An underwater vehicle is held up by two sealed cylindrical floats. This part is the body between a float's two end caps.

1. Each cap has a rim 100 mm across and a spigot 96.8 mm across and 12 mm long. The spigot carries an O-ring of 2 mm cord in a groove 94 mm across, 8 mm from the rim. The caps are bonded in.
2. The two rims' inner faces stand 238 mm apart.
3. Around the axis there is room for 102 mm across.
4. Working depth is 200 m, 20 bar outside and air at surface pressure inside. It must not buckle below 40 bar.
5. Without caps it lifts at least 1.3 kg in fresh water.
6. Fresh and salt water, knocks from handling.
7. We need 60 a year.

Wall thickness is the whole question, since depth wants it thick and lift wants it thin. In aluminium 6061-T6, 100 mm across and 238 long, a 2 mm wall buckles at about 45 bar. At 1.5 mm that falls to about 22 bar. At 3 mm the tube weighs 0.55 kg and lifts 1.32 kg, with hardly any margin. With 2 mm it weighs 0.38 kg and lifts 1.49 kg.

I turn it from tube stock. Both ends are bored to 97 mm for 13 mm, which gives the O-ring a true seat at 25% squeeze and the spigot 0.1 mm all round. The wall there is only 1.5 mm, with 67 MPa at 20 bar, but the spigot backs it through the adhesive. A taper from 98 mm at the mouth leads the ring in without cutting it, and a second taper eases the step to the 96 mm bore. The outside stays plain and is painted against salt.

CAD program (build123d, mm):

```python
"""Float tube."""

from build123d import *

FLOAT_D = 100
FLOAT_WALL = 2
FLOAT_HALF = 135
FLOAT_CAP_H = 16
FLOAT_TUBE_L = 2 * (FLOAT_HALF - FLOAT_CAP_H)
FLOAT_SEAT = 97
FLOAT_SEAT_L = 13
FLOAT_MOUTH = [(98, 0), (FLOAT_SEAT, 1.5), (FLOAT_SEAT, FLOAT_SEAT_L), (FLOAT_D - 2 * FLOAT_WALL, FLOAT_SEAT_L + 2)]
FLOAT_TUBE_OUT = [(FLOAT_D, 0), (FLOAT_D, FLOAT_TUBE_L)]
FLOAT_TUBE_IN = FLOAT_MOUTH + [(d, FLOAT_TUBE_L - z) for d, z in reversed(FLOAT_MOUTH)]


def half_section(outside, inside=(), grooves=(), recesses=()):
    """What is revolved about z. Grooves are cut from outside and recesses from inside: (diameter, from, to)."""
    inside = list(inside)
    if not inside or inside[0][1] > outside[0][1]:
        inside.insert(0, (0, outside[0][1]))
    if inside[-1][1] < outside[-1][1]:
        inside += [(0, inside[-1][1]), (0, outside[-1][1])]
    with BuildSketch(Plane.XZ, mode=Mode.PRIVATE) as sketch:
        with BuildLine():
            ends = [(inside[0], outside[0][:2]), (inside[-1], outside[-1][:2])]
            for a, b in [*zip(outside, outside[1:]), *zip(inside, inside[1:]), *ends]:
                start, end = (a[0] / 2, a[1]), (b[0] / 2, b[1])
                if len(b) == 3:
                    RadiusArc(start, end, -b[2])
                elif start != end:
                    Line(start, end)
        make_face()
        for cuts, side in ((grooves, Align.MIN), (recesses, Align.MAX)):
            for d, z0, z1 in cuts:
                with Locations((d / 2, z0)):
                    Rectangle(d / 2, z1 - z0, align=(side, Align.MIN), mode=Mode.SUBTRACT)
    return sketch.sketch


outside = FLOAT_TUBE_OUT
inside = FLOAT_TUBE_IN
grooves = ()
recesses = ()

with BuildPart() as piece:
    revolve(half_section(outside, inside, grooves, recesses), Axis.Z)

result = piece.part
```
